We need a holder for the switch that reports a main die slide shut; 40 a year. The slide's toggles work between two bracket walls. My datum is on the slide's axis, level with the wall tops, where the yoke pins stand when the toggles are straight.

The walls reach from 82 to 104 mm on either side. Each has an M5 thread in its top, 93 mm out and 38 mm behind the datum. The target is a pin head 14 mm across, 14 mm to one side, with its top 1.65 mm above the walls. The switch is M12 x 1, threaded over 41 mm, with a lock nut. Its angled plug is 13 mm thick and reaches 26 mm from the switch's axis. Its face should stand 2 to 3 mm above the head.

Oil lines 4 mm thick rise from the moving knee pins. These travel from 62 mm out, level with the datum, to 18 mm out and 19 mm behind it. More lines rise from fixed pins 60 mm behind and 62 mm out. Nothing may touch them.

The oil lines decide the shape. A straight strap over the switch's place would stand in the way of the knees' lines, so the strap crosses further back. It is 22 mm wide and lies 27 to 49 mm behind the datum, between the knees' rearmost position and the fixed pins. The nearest moving line stays 6 mm in front of it.

A tongue runs forward from the strap to an 18 mm round end that carries the switch. It slants, and passes the nearest knee line with about 5 mm to spare.

The strap's underside is 27 mm above the walls. With 26 mm of the switch below the tongue's top face, the switch stands 2.35 mm over the pin head. The M12 x 1 thread lets the fitter set this gap, and the lock nut holds it.

The switch's axis lies 10 mm to the side. If its plug pointed straight back, it would press on the knee line at its rearmost position by about 0.4 mm. The fitter must therefore lay the plug along the slanting tongue, where it clears that line by 4 mm. This turn of 15 degrees changes the gap over the pin head by only 0.04 mm.

The switch weighs little, so 3 mm DC01 will do. It is laser-cut, bent four times, tapped and zinc-plated. Two 5.5 mm holes take the screws.

The model, in build123d:

```python
"""Main switch bridge."""

from functools import cache
from types import SimpleNamespace as Sizes
from build123d import *

RIGHT = (1, 0, 0)
UP = (0, 0, 1)
FLOOR = Location()
CLEAR = {3: 3.4, 4: 4.5, 5: 5.5, 6: 6.6, 8: 9, 10: 11, 12: 13.5, 16: 17.5}  # clearance holes


def span(size):
    """A size is (from, to), or a width about zero."""
    return tuple(sorted(size)) if isinstance(size, tuple) else (-size / 2, size / 2)


def both(value):
    return (-value, value)


def grid(xs, ys, zs):
    """Every combination of the coordinates; each is one number or several."""
    xs, ys, zs = [(v,) if isinstance(v, (int, float)) else v for v in (xs, ys, zs)]
    return [(x, y, z) for x in xs for y in ys for z in zs]


def facing(point, way):
    """A place whose z points along way; its y points up where it can."""
    across = Vector(UP).cross(Vector(way))
    return Plane(point, x_dir=across if across.length > 0.01 else RIGHT, z_dir=way).location


def spots(frame, points, way=UP):
    return [frame * facing(p, way) for p in (points if isinstance(points, list) else [points])]


def boss(d, points, way, length, mode=Mode.ADD):
    with Locations(*spots(FLOOR, points, way)):
        Cylinder(d / 2, length, align=(Align.CENTER, Align.CENTER, Align.MIN), mode=mode)


def drill(d, points, way, depth):
    boss(d, points, way, depth, Mode.SUBTRACT)


def prism(plane, corners, depth, radius=0, mode=Mode.ADD):
    """An outline on a plane, extruded between two limits along its normal."""
    start, end = span(depth)
    with BuildSketch(plane.offset(start)) as outline:
        Polygon(*corners, align=None)
        if radius:
            fillet(outline.vertices(), radius)
    extrude(outline.sketch, end - start, dir=plane.z_dir, mode=mode)


def bend_radius(t):
    return t if t < 6 else 1.5 * t


def folded(plane, path, t, depth):
    """Sheet whose one face follows a path, the metal on its left."""
    points = [Vector(p) for p in path]
    runs = [(b - a).normalized() for a, b in zip(points, points[1:])]
    lefts = [Vector(-run.Y, run.X) for run in runs]
    mitres = [lefts[0], *[(a + b) / (1 + a.dot(b)) for a, b in zip(lefts, lefts[1:])], lefts[-1]]
    others = [p + mitre * t for p, mitre in zip(points, mitres)]
    start, end = span(depth)
    with BuildSketch(plane.offset(start)) as section:
        Polygon(*[(p.X, p.Y) for p in points + others[::-1]], align=None)
        for k in range(1, len(points) - 1):
            inner, outer = (others[k], points[k]) if runs[k - 1].cross(runs[k]).Z > 0 else (points[k], others[k])
            fillet(section.vertices().sort_by_distance(inner)[0], bend_radius(t))
            fillet(section.vertices().sort_by_distance(outer)[0], bend_radius(t) + t)
    extrude(section.sketch, end - start, dir=plane.z_dir)


GUIDE_X = 200
LINK_BUSH = 24
MAIN = Sizes(link=60, line=62, yoke=14, pin=20, lug=16, eye=LINK_BUSH, groove=12, small=10, small_groove=8, leaf=12, thin=6, face=0, die=45, nose=85, neck=215, front=258,
             start=GUIDE_X, end=423, inside=82, outside=104, tail=40, screw=12, rod=18, thread=14, pitch=1.5, stud=18, gland=30, square=63, ties=41.7, tie=8, length=185, ring=222, bridge=27, strap=22, strap_at=38)
SWITCH_SHEET = 3
SWITCH_INSET = 4
SWITCH_TONGUE = 18


def wall_middle(size):
    return (size.inside + size.outside) / 2


def switch_bridge(size):
    """Holds the switch that sees the head of a yoke pin when the toggles are straight; the knees' oil lines rise beside its tongue."""
    rise = size.inside - 10
    folded(Plane.YZ, [(-size.outside, 0), (-rise, 0), (-rise, size.bridge), (rise, size.bridge), (rise, 0), (size.outside, 0)], SWITCH_SHEET,
           (size.strap_at - size.strap / 2, size.strap_at + size.strap / 2))
    y, half = size.yoke - SWITCH_INSET, SWITCH_TONGUE / 3
    prism(Plane.XY.offset(size.bridge), [(0, y - half), (size.strap_at, -half), (size.strap_at, half), (0, y + half)], (0, SWITCH_SHEET))
    boss(SWITCH_TONGUE, (0, y, size.bridge), UP, SWITCH_SHEET)
    drill(12, (0, y, size.bridge), UP, SWITCH_SHEET)
    drill(CLEAR[5], grid(size.strap_at, both(wall_middle(size)), 0), UP, SWITCH_SHEET)


@cache
def make_main_switch_bridge():
    with BuildPart() as piece:
        switch_bridge(MAIN)
    return piece.part


result = make_main_switch_bridge()
```
